Over the rear axle of a small kit-built car, a frame has to carry an upright drive motor and the two half shafts, with the differential turning inside it. With the datum on the axle line at mid-car (x rearward, y across, z up), the motor stands on a joint plane at z 28 mm with pins at y ±8 mm and sends a 4.7 mm cross axle down the z axis to a bevel pinion 22.3 mm across, whose top is at z 19.9 mm; the differential is 23.8 mm long and 29 mm in diameter, the half shafts are 4.7 mm cross axles with a bush from y ±28.1 mm outward, and the car's tower meets the frame at x -4 mm with pins at y ±16 mm, z 8 mm. Pin holes are 4.9 mm with 6.2 x 0.8 mm counterbores; a knock puts 10 N upward on a tyre's outer edge at y 59 mm, the wheels should tilt less than half a degree, and 100,000 frames are needed a year.

An upside-down U surrounds the differential. Its legs stand 24.2 mm apart, 0.2 mm clear of the cage at each end, and its top bar carries the motor and lets the motor axle through.

Tilt decides the bearings. A 7.8 mm leg alone, with 0.1 mm of play, would let a shaft tilt 0.7 degrees. Sleeves run on outward to y 27.9 mm, so each bore is 15.8 mm long and the tilt falls to 0.4 degrees. The bore is 4.8 mm, with a lead-in at the outer end for the shaft.

The knock bends a leg with 10 x 43 = 430 N mm. At the weakest section, through the leg's side hole, that is about 17 MPa, under half of what ABS bears.

The piece is ABS, injection moulded and parted at half thickness. Four slides core the sleeves, the legs' side holes and the three upright holes in the bar. Acetal shafts run dry in it.

The model, in FreeCAD:

```python
"""Axle frame. Bridges the differential: the half shafts run in the long sleeves of its legs, the drive motor stands on its top bar.

Here the origin is the middle of the top bar, 24 mm above the axle line; x runs across the car, y up and z rearward.
"""

import math
import FreeCAD as App
import Part
from FreeCAD import Vector

M = 8
BEAM_W, BEAM_T = 7.4, 7.8
HOLE_D, CBORE_D, CBORE_DEPTH = 4.9, 6.2, 0.8
AXLE_D = 4.7
CLOSE_PLAY = 0.1
GAP = 0.1
LEAD_IN = 0.4
DRAFT = 0.6
CORNER_R = 0.002  # inner corners: all but sharp at the parting, rounder with the draft
AXLE_Z = 28
RAIL_Y = 2 * M
TOWER_TOP = AXLE_Z + 3 * M
SIDES = (-1, 1)
X, Y, Z = Vector(1, 0, 0), Vector(0, 1, 0), Vector(0, 0, 1)


def mirrored(half):
    """A closed outline from its half at positive x."""
    return [*half, *((-x, y) for x, y in reversed(half))]


def turned(profile, places):
    """Revolves (radius, height) points about z at each place."""
    points = [Vector(x, 0, z) for x, z in profile]
    solid = Part.Face(Part.makePolygon(points + points[:1])).revolve(Vector(0, 0, 0), Z, 360)
    return [solid.transformed(place.toMatrix()) for place in places]


def at(point, axis=Z):
    """A place with its z on axis."""
    return App.Placement(Vector(*point), App.Rotation(Z, axis))


def pin_holes(places, far_cbore=True):
    """Pin holes about the middle of a module, narrowest at the parting: counterbored on both sides, or on the +z side only."""
    r, big, step, lean = HOLE_D / 2, CBORE_D / 2, BEAM_T / 2 - CBORE_DEPTH, math.tan(math.radians(DRAFT))
    mouth = [(0, M / 2), (big, M / 2), (big - lean, step), (r + lean * step + (0 if far_cbore else 0.02), step)]
    far = [(r, 0), *((x, -z) for x, z in reversed(mouth))] if far_cbore else [(r - 0.02, -M / 2), (0, -M / 2)]
    return turned(mouth + far, places)


outer, inner, axle_y = RAIL_Y + BEAM_T / 2, RAIL_Y - BEAM_T / 2, AXLE_Z - TOWER_TOP
foot, r, end = axle_y - M / 2 + GAP, (AXLE_D + CLOSE_PLAY) / 2, outer + M
sleeves = [at((0, axle_y, 0), X * s) for s in SIDES]


def outline(z):
    """The frame's outline at height z, drawn in by the draft on either side of the parting plane."""
    inset = abs(z) * math.tan(math.radians(DRAFT))
    right, top = outer - inset, BEAM_T / 2 - inset
    left, under = inner + inset, -BEAM_T / 2 + inset
    big, small = BEAM_W / 2 - inset, CORNER_R + inset
    mid = 1 - math.sqrt(0.5)
    half = [
        (right - big, top), (right - mid * big, top - mid * big), (right, top - big),
        (right, foot + inset), (left, foot + inset),
        (left, under - small), (left - mid * small, under - mid * small), (left - small, under),
    ]
    p = [Vector(x, y, z) for x, y in mirrored(half)]
    return Part.Wire([
        Part.Arc(p[0], p[1], p[2]).toShape(),
        *Part.makePolygon(p[2:6]).Edges,
        Part.Arc(p[5], p[6], p[7]).toShape(),
        Part.LineSegment(p[7], p[8]).toShape(),
        Part.Arc(p[8], p[9], p[10]).toShape(),
        *Part.makePolygon(p[10:14]).Edges,
        Part.Arc(p[13], p[14], p[15]).toShape(),
        Part.LineSegment(p[15], p[0]).toShape(),
    ])


frame = Part.makeLoft([outline(z) for z in (-BEAM_T / 2, 0, BEAM_T / 2)], True, True)
frame = frame.multiFuse(turned([(0, RAIL_Y), (BEAM_W / 2, RAIL_Y), (BEAM_W / 2, end), (0, end)], sleeves)).removeSplitter()

holes = turned([(0, inner - 1), (r, inner - 1), (r, end - LEAD_IN), (r + LEAD_IN, end), (0, end)], sleeves)
holes += pin_holes([at((s * RAIL_Y, y, 0)) for s in SIDES for y in (0, -2 * M)])
holes += pin_holes([at((x, 0, 0), Y) for x in (-M, 0, M)])
holes += pin_holes([at((s * RAIL_Y, -M, 0), X * s) for s in SIDES], False)
for hole in holes:
    frame = frame.cut(hole)

result = frame
Part.show(result)
```
